Design the fixed support for a chain idler in a drive bay, 90 mm wide, between a robot's 4 mm inner wall and its side wall, both welded aluminium. Measured up from the wheel axle and out from the inner wall's face, the idler (53.2 mm across) must be set anywhere from 11.8 to 49.8 mm high; it hangs on a 20 mm square slide with two M8 clamp screws, 81 and 106 mm above its centre, and the slide's centre line lies at 51.9 or 71.9 mm depending on which of two chains it serves. The chain pushes the idler up with at most 1.3 kN, the inner wall ends 136 mm up, the deck lies at 181 mm, and 100 supports are needed a year.

A plate welded across the bay ties both walls together and needs no bracket. I cut it by laser from 8 mm 5052, which welds to the walls.

The slide's screws need 38 mm of travel plus their 25 mm spacing, so each slot is 63 mm between end centres, from 92.8 to 155.8 mm up, and 9 mm wide for M8. I cut two slots, 20 mm apart, although each plate uses only one: the same part then serves either chain. An 11 mm web remains between them.

The lower edge is at 80 mm, because the idler's teeth reach 76.4 mm at its highest setting. The top is at 169 mm, which leaves 8.7 mm above the slots and stays under the deck. From there a 45 degree edge runs down to the inner wall's top.

A tab 20 mm high enters a slot in the inner wall by 3.5 mm and places the plate for welding.

The part in CadQuery (millimetres):

```python
"""Idler bulkhead. Welded across a chain bay, with a slot for the slide of either chain's idler.

x runs outward from the robot's middle, so that the inner wall's face lies at x = 132; y runs up from the wheel axle.
"""

from math import pi, sin
import cadquery as cq

WALL = 3
THICK = 4
DOUBLER = 8
CLEAR = {3: 3.4, 4: 4.5, 5: 5.5, 6: 6.6, 8: 9}
LEAD_IN = 0.5
CHAIN_PITCH = 9.525
TOOTH = 4.3
AXLE_TEETH = 18


def pitch_radius(teeth):
    return CHAIN_PITCH / 2 / sin(pi / teeth)


TYRE_D = 260
AXLE_Z = TYRE_D / 2
DECK_Z = 315
DECK_UNDER = DECK_Z - THICK
HULL_HALF = 225
HULL_INSIDE = HULL_HALF - WALL
STRAP_HEIGHT = 50
STRAP_NOTCH = 5
WHEEL_BEARING = dict(bore=25, d=52, width=15, ring=33.6, corner=1.1)  # 6205-2RS, held both ways
HOUSING_FLANGE = 15
BEARING_SHIM = (42, 52, 1)
BAY_HALF = 128
SPROCKET_LENGTH = 20
BEARING_SPACER = 38
COLLAR_W = HULL_HALF + HOUSING_FLANGE - BEARING_SHIM[2]
OUTER_BEARING_W = COLLAR_W - WHEEL_BEARING["width"]
OUTER_SPROCKET_W = OUTER_BEARING_W - BEARING_SPACER - SPROCKET_LENGTH
INNER_SPROCKET_W = OUTER_SPROCKET_W - SPROCKET_LENGTH
IDLER_TEETH = 16
IDLER_BEARING = dict(bore=12, d=32, width=10, ring=18.4, corner=0.6)  # 6201-2RS, static rating 3.1 kN
IDLER_TRAVEL = (2, 40)
IDLER_LEVEL = pitch_radius(AXLE_TEETH) + pitch_radius(IDLER_TEETH)
CHAINS_W = [w + SPROCKET_LENGTH - TOOTH / 2 for w in (OUTER_SPROCKET_W, INNER_SPROCKET_W)]
POST_COLLAR = (18, 5)
SLIDE = 20
SLIDE_SCREWS = (81, 106)
SLIDE_OFFSET = IDLER_BEARING["width"] / 2 + POST_COLLAR[1] + SLIDE / 2  # from the chain's plane
BULKHEAD_V = 80
BULKHEAD_TOP = 169
BULKHEAD_TAB, BULKHEAD_TAB_V = 20, 108
INNER_WALL_TOP = DECK_UNDER - STRAP_HEIGHT + STRAP_NOTCH - AXLE_Z

wall, rise = BAY_HALF + THICK, BULKHEAD_TOP - INNER_WALL_TOP
low, high = IDLER_LEVEL - IDLER_TRAVEL[1] + SLIDE_SCREWS[0], IDLER_LEVEL - IDLER_TRAVEL[0] + SLIDE_SCREWS[1]

slots = (
    cq.Workplane("XY")
    .pushPoints([(w + SLIDE_OFFSET, (low + high) / 2) for w in CHAINS_W])
    .slot2D(high - low + CLEAR[8], CLEAR[8], 90)
    .extrude(DOUBLER)
)
bulkhead = (
    cq.Workplane("XY")
    .polyline([(wall, BULKHEAD_V), (HULL_INSIDE, BULKHEAD_V), (HULL_INSIDE, BULKHEAD_TOP), (wall + rise, BULKHEAD_TOP), (wall, INNER_WALL_TOP)])
    .close()
    .extrude(DOUBLER)
    .union(
        cq.Workplane("XY")
        .center(wall, BULKHEAD_TAB_V)
        .rect(2 * (THICK - LEAD_IN), BULKHEAD_TAB)
        .extrude(DOUBLER)
    )
    .cut(slots)
)

result = bulkhead
```
